The tail of a servo motor sticks out through the back of a machine column and needs covering against knocks, spatter and fingers, while some 200 W of heat gets out. The column's back is flat, 460 mm wide, in 6 mm steel. Its opening is 220 mm wide and runs from 210 mm below the motor's axis to 98 mm above it; the column ends 110 mm above the axis. The motor's 130 mm square body stands out 15 mm, and its round encoder, 84 mm across, reaches 43 mm. The floor frame ends 60 mm behind the column, and the guard must not pass it. It has to come off for service. Two per machine, 240 a year.

A shallow top-hat of 1.5 mm DC01 sheet covers the opening with four folds, and it can be punched, louvres included, before folding. At 240 a year that needs no press tool of its own.

It is 45 mm deep inside, which clears the encoder by 2 mm; over the louvres it stands out 51.5 mm, and over the fan's finger guard, which may be 8 mm high with its mesh, 54.5 mm, inside the 60 mm limit. The flat top is about 92 mm wide, just more than the encoder, and the sides slope at 34° to flanges that start just outside the opening. End plates are welded in afterwards. It is 328 mm long and overlaps the opening by 10 mm at top and bottom.

Seven louvres, 26 mm apart, open downwards: warm air leaves and falling spatter stays out. Louvres alone, though, wouldn't let all of the 200 W out. Even eleven, over the guard's whole height, would be open over only 22 cm². Air can come in under the column's foot, some 0.6 m lower, but even with all the air inside 20 K warmer than the hall, draught carries at most about 27 W out through them; the guard's sheet sheds some 10 W more, and the column's walls, about 1 m², at most 100 W. That makes 137 W at best, 63 W too little. So an 80 x 80 x 25 mm fan takes the place of the four lowest louvres. It sits inside the flat top, 42 mm below the motor, behind a finger guard lined with wire mesh, and is held by four M4 x 40 screws with lock nuts. It must blow in 31 m³/h, which carries off 200 W at 20 K. Usual fans of this size move 50 m³/h or more in free air, which leaves some over for warm air drawn back from the louvres above. It blows inwards to stir the air round the motor; blowing out, it would mostly draw cool air straight up from the column's foot and leave the heat above it. It takes some 0.1 A at 24 V. The designer of the column's wiring is asked to bring that to a plug behind the guard, from the two poles that are free in the 8-pole socket of the column's buttons. Once unplugged, the fan comes off with the guard. The air leaves through the louvres and under the column's foot, so the fan works against only a few pascals, mesh included. The side flanges lie on the steel beside the opening and take six M5 screws. The sheet's edges are broken by 0.3 mm, as hands hold them at every service.

The model, in CadQuery:

```python
"""Motor guard. The column's back is z = 0 and +y is up; the origin, at the guard's middle, lies 56 below the motor's axis."""

import math
import cadquery as cq

SHEET_BREAK = 0.3
CLEAR = {3: 3.2, 5: 5.5, 6: 6.6, 8: 9, 12: 13.5, 16: 17.5, 20: 22}
SHEET_T = 1.5
GUARD_H = 328
GUARD_R = 2
GUARD_DEEP, GUARD_TOP, GUARD_SLOPE, GUARD_EDGE = 45, 46, 34, 142
GUARD_FOOT = GUARD_TOP + GUARD_DEEP / math.tan(math.radians(GUARD_SLOPE))
GUARD_SCREWS = [(x, y) for x in (-130, 130) for y in (-135, 0, 135)]
LOUVRE_L, LOUVRE_W, LOUVRE_H, LOUVRE_PITCH, LOUVRE_COUNT = 64, 12, 5, 26, 7
LOUVRE_Y = 52  # middle of the row, above the fan
FAN_Y, FAN_BORE, FAN_SCREW_HOLE = -91, 76, 4.5  # fan 80 x 80 x 25 inside the flat top, below the motor; it blows in
FAN_SCREWS = [(x, FAN_Y + y) for x in (-35.75, 35.75) for y in (-35.75, 35.75)]


def hat(edge, foot, top, height):
    """Outline of a top-hat section of sheet that stands on y = 0, with sharp bends."""
    mitre = SHEET_T / 2 * math.tan(math.radians(GUARD_SLOPE / 2))
    half = [
        (top + mitre, height + SHEET_T),
        (foot + mitre, SHEET_T),
        (edge, SHEET_T),
        (edge, 0),
        (foot - mitre, 0),
        (top - mitre, height),
    ]
    return half + [(-x, y) for x, y in half[::-1]]


def bends(*heights):
    """Test for the bend edges at these heights, without the sheet's outer edges."""
    return lambda e: abs(e.Center().x) < GUARD_EDGE - 1 and any(abs(e.Center().z - h) < 0.01 for h in heights)


def louvres(form, z):
    """The row of louvres, with their base at that height."""
    return (
        cq.Workplane("XY", origin=(0, LOUVRE_Y, z))
        .rarray(1, LOUVRE_PITCH, 1, LOUVRE_COUNT)
        .eachpoint(lambda loc: form.val().moved(loc))
    )


# A top-hat of sheet that lies on z = 0 and runs along y
guard = (
    cq.Workplane("XZ")
    .polyline(hat(GUARD_EDGE, GUARD_FOOT, GUARD_TOP, GUARD_DEEP))
    .close()
    .extrude(GUARD_H / 2, both=True)
)
guard = guard.edges("|Y").filter(bends(SHEET_T, GUARD_DEEP)).fillet(GUARD_R)
guard = guard.edges("|Y").filter(bends(0, GUARD_DEEP + SHEET_T)).fillet(GUARD_R + SHEET_T)
guard = guard.faces("<X or >X or <Y or >Y").edges().chamfer(SHEET_BREAK)

# Through holes along z
top = cq.Workplane("XY", origin=(0, 0, GUARD_DEEP + SHEET_T))
guard = guard.copyWorkplane(top).pushPoints(GUARD_SCREWS).hole(CLEAR[5])
guard = guard.copyWorkplane(top).pushPoints([(0, FAN_Y)]).hole(FAN_BORE)
guard = guard.copyWorkplane(top).pushPoints(FAN_SCREWS).hole(FAN_SCREW_HOLE)

# Louvre: a wedge with ends that slope at 45 degrees
louvre = (
    cq.Workplane("YZ")
    .polyline([(-LOUVRE_W / 2, 0), (LOUVRE_W / 2, 0), (-LOUVRE_W / 2, LOUVRE_H)])
    .close()
    .extrude(LOUVRE_L / 2, both=True)
    .intersect(
        cq.Workplane("XZ")
        .polyline([(-LOUVRE_L / 2, 0), (LOUVRE_L / 2, 0), (0, LOUVRE_L / 2)])
        .close()
        .extrude(LOUVRE_W, both=True)
    )
)
outside = louvre.faces("<Y").edges("not <Z").chamfer(SHEET_BREAK)

guard = guard.union(louvres(outside, GUARD_DEEP + SHEET_T)).cut(louvres(louvre, GUARD_DEEP))

result = guard
```
